Two of these plates hold the upright pivot of a 3 m jib to its column, so 400 are needed a year. Measured from the pivot axis, the column's flat face lies 85 mm behind. A pin with a 45 mm shank passes through the plate; its 82 mm flange sits on the outer face with a 4 mm fillet under it, and is held by four M10 screws on a 46 mm square. The pin's bearing pushes sideways with 35 kN, up to 30.5 mm from the plate's inner face, in a direction that follows the jib. The bearing forgives 1.5 degrees of misalignment. On the outer face, two 12 mm gussets run out from the column at 58 mm each side of the axis.

The side load bends the plate as well as pulling it. With 20 mm of thickness, 35 kN acts up to 40.5 mm from mid-plate: 1.4 kN m. The section through two screw holes, 130 x 20 net, would see 164 MPa of bending and 13 MPa of pull before the gussets help. I use S355, laser-cut.

The 150 mm width leaves 11 mm outside each gusset for its weld. The nose reaches 52 mm past the axis, 11 mm beyond the pin's flange, with 30 mm corners. Since the bearing aligns itself, the 45 H7 bore and the M10 threads are cut in the loose plate, which is far easier than boring on a finished column. A 4 mm chamfer at the outer mouth of the bore clears the pin's fillet, so the flange seats flat.

The part in build123d (millimetres):

```python
"""Hinge plate."""

from build123d import *

COLUMN = 200
PIVOT = 185  # column's centre to the slew axis
HINGE_T, HINGE_W, HINGE_NOSE, HINGE_R = 20, 150, 52, 30
HINGE_BACK = PIVOT - COLUMN / 2
HINGE_BORE = 45  # H7
PIN_FILLET = 4
PIN_SCREWS = 46


def square(side):
    return [(x * side / 2, y * side / 2) for x, y in ((-1, -1), (1, -1), (1, 1), (-1, 1))]


with BuildPart() as hinge:
    with BuildSketch() as outline:
        with Locations((-HINGE_BACK, 0)):
            Rectangle(HINGE_BACK + HINGE_NOSE, HINGE_W, align=(Align.MIN, Align.CENTER))
        fillet(outline.vertices().group_by(Axis.X)[-1], HINGE_R)
    extrude(amount=HINGE_T)
    Hole(HINGE_BORE / 2)  # bored in the loose plate; a dummy shaft lines both plates up for welding
    chamfer(hinge.edges().filter_by(GeomType.CIRCLE).group_by(SortBy.RADIUS)[0].sort_by(Axis.Z)[-1], PIN_FILLET)  # it clears the pin's fillet
    with Locations(*square(PIN_SCREWS)):
        Hole(10 / 2)  # M10

result = hinge.part
```
